A pipe carries plating bath from the flow sensor above a pump to the inlet of a filter.

1. Both ends go into fusion sockets for 20 mm PP pipe, 14 mm deep.
2. Taking the bottom of the lower socket as zero, that socket opens straight up. The bottom of the other lies 112 mm to the side and 109 mm up, and opens level, back toward the first.
3. Flow is up to 15 l/min, at no more than 1 bar and 70 °C.
4. The bath is acid copper sulphate, and each joint is a place that may leak.
5. Every bench has two such lines: 24 a year.

Fewest joints is the aim, so the line is one piece of PP pipe bent hot. An elbow fitting would add two fused joints.

The pipe is 20 × 2 mm, which fits the sockets and leaves a 16 mm bore. At 15 l/min the bath moves at 1.2 m/s. One bar loads the wall with 0.1 × 16 / (2 × 2) = 0.4 MPa, little even at 70 °C.

One right-angle bend joins the two directions. Its radius is 40 mm, twice the pipe's diameter. That leaves 69 mm of straight pipe on the upright leg and 72 on the level one. Both are far more than the 14 mm that enters each socket, so the ends stay round for fusing.

The part in build123d (millimetres):

```python
"""Pump line."""

from build123d import *

WALL = 12
SILL_H = 60
SILL_Z = 40
FRAME_TOP = SILL_Z + SILL_H
FLOOR = FRAME_TOP + WALL
PIPE_D = 20
PIPE_WALL = 2
PIPE_BEND = 40
UNION_WEB = 8
PUMP_X = -170
PUMP_BASE_T = 20
PUMP_AXIS = 60
PUMP_OUTLET = 85
SUCTION_Z = FLOOR + PUMP_BASE_T + PUMP_AXIS
FLOW_SENSOR_L = 96
FILTER_X = 30
FILTER_Z = 490
FILTER_PORT = 80
SENSOR_TOP = SUCTION_Z + PUMP_OUTLET + FLOW_SENSOR_L
CUT = Mode.SUBTRACT


def bent_pipe(*corners, d=PIPE_D, wall=PIPE_WALL, radius=PIPE_BEND):
    """PP pressure pipe, bent hot."""
    with BuildPart() as pipe:
        with BuildLine() as path:
            FilletPolyline(*corners, radius=radius)
        with BuildSketch(Plane(corners[0], z_dir=Vector(corners[1]) - Vector(corners[0]))):
            Circle(d / 2)
            Circle(d / 2 - wall, mode=CUT)
        sweep(path=path.wire())
    return pipe.part


def pump_line_path():
    rise = FILTER_Z - SENSOR_TOP - UNION_WEB
    return (0, 0, 0), (0, 0, rise), (FILTER_X - FILTER_PORT - UNION_WEB - PUMP_X, 0, rise)


result = bent_pipe(*pump_line_path())
```
